On the front of a circuit breaker's electronic trip unit, a small exchangeable block shows the rated current and covers the place where one 2.9 mm tapping screw, with a head 5.5 mm across and 2.4 mm high, holds the unit's face; 20,000 a year. Measured from that screw's axis, the block lies on a flat floor in a field that reaches 23.7 mm to each side and 4.5 mm down, with a hinged lid's edge 3.5 mm above, and its front may stand up to 4.5 mm off the floor. A sealing cap 14 mm wide and 0.9 mm thick, with two 1.88 mm pegs 5.1 mm either side of the axis and 0.55 mm below it, must press in over the screw so that tampering shows.

The block carries no load beyond its screw, but it sits on electrical equipment, so I mould it in flame-retardant PC-ABS. White makes a printed rating easy to read.

It is 47.2 mm wide and 7.1 mm high, which leaves 0.1 mm at each end and 0.5 mm below the lid. It stands 4 mm off the floor.

The screw's head drops into a channel 3 mm deep and clears the cap. The channel leaves a 1 mm floor under the head, the thinnest place, so the screw must be driven gently. Round it, a recess 0.5 mm deep and 14.3 mm wide seats the cap, and two 1.8 mm holes grip its pegs by interference.

A solid block would sink at the front face as it cools. I core both wings from behind to 1.4 mm walls, with 1° of draft.

CAD program (CadQuery, mm):

```python
"""Rating plug, drawn in the breaker's coordinates.

The screw's axis runs along Y at x = -118, z = 92.5. The floor that the block
lies on is at y = -14.5; the front faces -Y, and Z points up.
"""

import cadquery as cq

SIDES = (-1, 1)
PEG_D = 1.8
UNIT_X = 118
TRIP_WINDOW = (-143.5, -92.5, 88, 261)
TRIP_FACE_Y = -18
DIAL_FIELD_Y = -14.5
TRIP_SCREWS_Z = (92.5, 236)
PLUG_TOP = 95.5

DIAL_FIELD_X = (TRIP_WINDOW[0] + 1.8, TRIP_WINDOW[1] - 1.8)
PLUG_Z, PLUG_FACE, PLUG_SEAT = (TRIP_WINDOW[2] + 0.4, PLUG_TOP), TRIP_FACE_Y - 0.5, DIAL_FIELD_Y - 1
PLUG_CAP_HALF, PLUG_CAP_Y = 7, PLUG_FACE + 0.5

(x0, x1), (low, top) = DIAL_FIELD_X, PLUG_Z
mid_z = (low + top) / 2
depth = DIAL_FIELD_Y - PLUG_FACE

# Drafted body, narrowing towards the front face
outline = cq.Sketch().rect(x1 - x0 - 0.2, top - low).vertices().fillet(0.5)
back = cq.Workplane("XZ", origin=(-UNIT_X, DIAL_FIELD_Y, mid_z))
plug = back.placeSketch(outline).extrude(depth, taper=1)

# Cap recess and screw channel across the front face
front = cq.Workplane("XZ", origin=(-UNIT_X, PLUG_FACE, TRIP_SCREWS_Z[0]))
plug = plug.cut(front.rect(2 * PLUG_CAP_HALF + 0.3, 10).extrude(PLUG_FACE - PLUG_CAP_Y))
plug = plug.cut(front.rect(6.2, 10).extrude(PLUG_FACE - PLUG_SEAT))

# Screw hole and cap peg holes
plug = plug.cut(front.circle(3.2 / 2).extrude(-depth))
pegs = (
    cq.Workplane("XZ", origin=(-UNIT_X, PLUG_FACE, mid_z))
    .pushPoints([(s * 5.1, 0) for s in SIDES])
    .circle(PEG_D / 2)
    .extrude(-depth)
)
plug = plug.cut(pegs)

# Drafted pockets in the back, rounded at the floor
pocket_x0, pocket_x1 = 7.6, x1 - 1.5 + UNIT_X
pocket = cq.Sketch().rect(pocket_x1 - pocket_x0, top - low - 2.8).vertices().fillet(0.8)
for s in SIDES:
    tool = (
        cq.Workplane("XZ", origin=(-UNIT_X + s * (pocket_x0 + pocket_x1) / 2, DIAL_FIELD_Y, mid_z))
        .placeSketch(pocket)
        .extrude(depth - 1.4, taper=1)
        .faces("<Y")
        .edges()
        .fillet(0.5)
    )
    plug = plug.cut(tool)

result = plug
```
